A hydraulic oil tank has a bolted lid for cleaning, and this part seals it against splashing warm oil from inside and rain from outside. Lid and tank flange are both flat, 108 × 140 mm with 10 mm corner radii. From their common centre, the opening in the flange is 60 × 92 mm with 10 mm radii, and six M6 bolts stand at 42 mm to each side, in rows at −58, 0 and 58 mm. There is no pressure beyond the oil's own weight; 400 are needed a year, plus spares.

NBR rubber withstands mineral oil and seals at low bolt load, which suits a lid with M6 bolts. A 2 mm sheet can give a few tenths of a millimetre, enough to follow faces that have been welded and coated.

A narrow ring inside the bolts would use less rubber, but the lid would then bend over it as the bolts are tightened. I cover the whole face, 108 × 140 mm, with the opening the same as the flange's. Between the opening and the holes at the sides there is still 8.7 mm of rubber.

The holes are 6.6 mm, so the bolts locate the gasket without tearing it. It is laser cut from sheet, which needs no die.

The model, in CadQuery:

```python
"""Gasket."""

import cadquery as cq

LID_HOLES = [(x, y) for x in (-42, 42) for y in (-58, 0, 58)]

t = 2


def rounded_rect(width, height, r):
    return cq.Sketch().rect(width, height).vertices().fillet(r)


LID_OUTLINE, LID_OPENING = rounded_rect(108, 140, 10), rounded_rect(60, 92, 10)

body = cq.Workplane("XY").placeSketch(LID_OUTLINE).extrude(t / 2, both=True)
window = cq.Workplane("XY").placeSketch(LID_OPENING).extrude(t, both=True)
bores = cq.Workplane("XY").pushPoints(LID_HOLES).circle(6.6 / 2).extrude(t, both=True)

result = body.cut(window).cut(bores)
```
